- Lid of a 1U rack server. Must open without tools by sliding 10 mm back and lifting.
- Datum (mm): x from mid-body, y rearward from the rack posts, z from the underside. Top at most z 44.
- Chassis walls: outer faces x ±216.3, tops z 41.6. Each has three slots for 2.6 mm stud necks, at y 48, 190 and 340, z 36.5, open upwards 10 further back. Rear wall: outer face y 381.
- Front panel: top lip z 42.2–43.2, rear edge y 0.
- Inner partition: lip x −79 to −66, y 293–321, underside z 41.1, free to hold the lid's middle.
- A rocker latch works in the lid: x 40.5–55.5, y 72–150. Its housing is riveted below at x 40 and 56, y 54 and 165.5.
- Warm air collects under x 127–209, y 308–356.
- Must limit radio leaks at the edges.
- 50,000 a year.

Galvanised steel, 1 mm, is stamped and bent in one die; the tongues and the hook come out of the same sheet.

The sides hang down to z 31, 0.3 outside the chassis walls, and a rear lip drops to z 38.8. These overlaps narrow the gaps against radio leaks. Each side has three 5.4 holes for clinched studs, which run in the walls' slots.

At the front, three tongues, 14 wide, step down and reach 7.5 under the panel's lip. A slide of 10 frees them with 2.5 to spare. The lid's front edge meets the lip at y 0 and ends the slide.

The wide middle could still bulge, so a hook lanced from the sheet at x −71.5 reaches 7.3 under the partition's lip, with 0.2 of gap.

The latch gets a 15 × 78 opening, and its rivet holes are countersunk so the top stays flat at z 43.2. Warm air leaves through 135 square holes of 4.4; a server directly above would largely block them.

CAD program (CadQuery, mm):

```python
"""Cover."""

import math
import cadquery as cq

WIDTH = 434.6
DEPTH = 382.2
HEIGHT = 43.2
T = 1.0
THICK = 1.5
WALL = WIDTH / 2 - T
ROOF = HEIGHT - T
SIDES = (-1, 1)
RIVET_D = 2.5
RIVET_HEAD = 4
STUD_HOLE = 5.4
COVER_STUD_Y = (48, 190, 340)
COVER_STUD_Z = 36.5
COVER_PLAY = 0.3
TONGUE_X, TONGUE_W = (-65, 22, 78), 14
COVER_VENTS, SQUARE_VENT, SQUARE_PITCH = (168, 332), 4.4, 5.6
HOOK_X, HOOK_Y = (-77, -66), (311, 330)
LATCH_X = 48
LATCH_W = 15
LATCH_Y = (72, 150)
LATCH_NOTCH_Y = 88


def across(y):
    return cq.Workplane("XZ", origin=(0, y, 0))


def side(x):
    return cq.Workplane("YZ", origin=(x, 0, 0))


def around(middle, size):
    return middle - size / 2, middle + size / 2


def block(x, y, z):
    """A box between limits."""
    return cq.Workplane("XY", origin=(x[0], y[0], z[0])).box(x[1] - x[0], y[1] - y[0], z[1] - z[0], centered=False)


def bent(plane, path, width, t=T, r=1):
    """Sheet along its middle line, with an inside radius of r thicknesses at each bend."""
    points = [cq.Vector(*p) for p in path]
    way = (points[1] - points[0]).normalized()
    sheet = plane.moveTo(points[0].x + way.y * t / 2, points[0].y - way.x * t / 2)
    # out along the left of the path, then back along its other side
    for route in (points, points[::-1]):
        ways = [(b - a).normalized() for a, b in zip(route, route[1:])]
        off = [cq.Vector(-way.y, way.x) * (t / 2) for way in ways]
        at = route[0] + off[0]
        sheet = sheet.lineTo(at.x, at.y)
        for corner, a, b, off_a, off_b in zip(route[1:], ways, ways[1:], off, off[1:]):
            setback = (r + 0.5) * t * math.tan(math.acos(a.dot(b)) / 2)
            at = corner - a * setback + off_a
            end = corner + b * setback + off_b
            sheet = sheet.lineTo(at.x, at.y).tangentArcPoint((end.x, end.y), relative=False)
        at = route[-1] + off[-1]
        sheet = sheet.lineTo(at.x, at.y)
    return sheet.close().extrude(width)


def windows(places, w, h, r=0.5, depth=2 * T):
    """Cutter for windows with rounded corners at the places on the stack."""
    return places.placeSketch(cq.Sketch().rect(w, h).vertices().fillet(r)).extrude(2 * depth)


LATCH_RIVETS = [(LATCH_X + s * 8, y) for y in (54, 165.5) for s in SIDES]

mid, top, start = WALL + COVER_PLAY + T / 2, HEIGHT - T / 2, 6

cover = bent(across(DEPTH - 2 * T), [(-mid, 31), (-mid, top), (mid, top), (mid, 31)], DEPTH - 2 * T)
cover = cover.union(
    bent(side(-WALL + 3), [(DEPTH - 10, top), (DEPTH - T / 2, top), (DEPTH - T / 2, 38.8)], 2 * WALL - 6)
)

for x in TONGUE_X:  # these tuck under the front panel
    tongue = bent(
        side(x - TONGUE_W / 2),
        [(start + 1, top), (3.2, top), (0.9, top - 1.15), (-4, top - 1.15), (-7.5, top - 2.3)],
        TONGUE_W,
    )
    cover = cover.cut(block(around(x, TONGUE_W + 2.4), (0, start), (ROOF, HEIGHT))).union(tongue)

# a hook under the partition's lip holds the middle down
hook = bent(
    side(HOOK_X[0] + 1.2),
    [
        (HOOK_Y[1] + 1, top),
        (HOOK_Y[1] - 2.2, top),
        (HOOK_Y[1] - 4.5, top - 2.3),
        (HOOK_Y[0] + 5.7, top - 2.3),
        (HOOK_Y[0] + 2.7, top - 3.3),
    ],
    HOOK_X[1] - HOOK_X[0] - 2.4,
)
cover = cover.cut(block(HOOK_X, HOOK_Y, (ROOF, HEIGHT))).union(hook)

roof = cq.Workplane("XY", origin=(0, 0, top - 2 * T))
cover = cover.cut(windows(roof.pushPoints([(LATCH_X, sum(LATCH_Y) / 2)]), LATCH_W, LATCH_Y[1] - LATCH_Y[0]))
cover = cover.cut(
    windows(
        cq.Workplane("XY", origin=(0, 0, top - 2 * T)).pushPoints([(LATCH_X, LATCH_NOTCH_Y)]),
        LATCH_W + 3,
        3,
    )
)

vents = cq.Workplane("XY", origin=(*COVER_VENTS, top - 2 * T)).rarray(SQUARE_PITCH, SQUARE_PITCH, 15, 9)
cover = cover.cut(windows(vents, SQUARE_VENT, SQUARE_VENT))

cover = cover.cut(
    side(-WIDTH).pushPoints([(y, COVER_STUD_Z) for y in COVER_STUD_Y]).circle(STUD_HOLE / 2).extrude(2 * WIDTH)
)

cover = (
    cover.copyWorkplane(cq.Workplane("XY", origin=(0, 0, HEIGHT)))
    .pushPoints(LATCH_RIVETS)
    .cskHole(RIVET_D + 0.1, RIVET_HEAD, 90, depth=T + THICK + 0.1)
)

result = cover
```
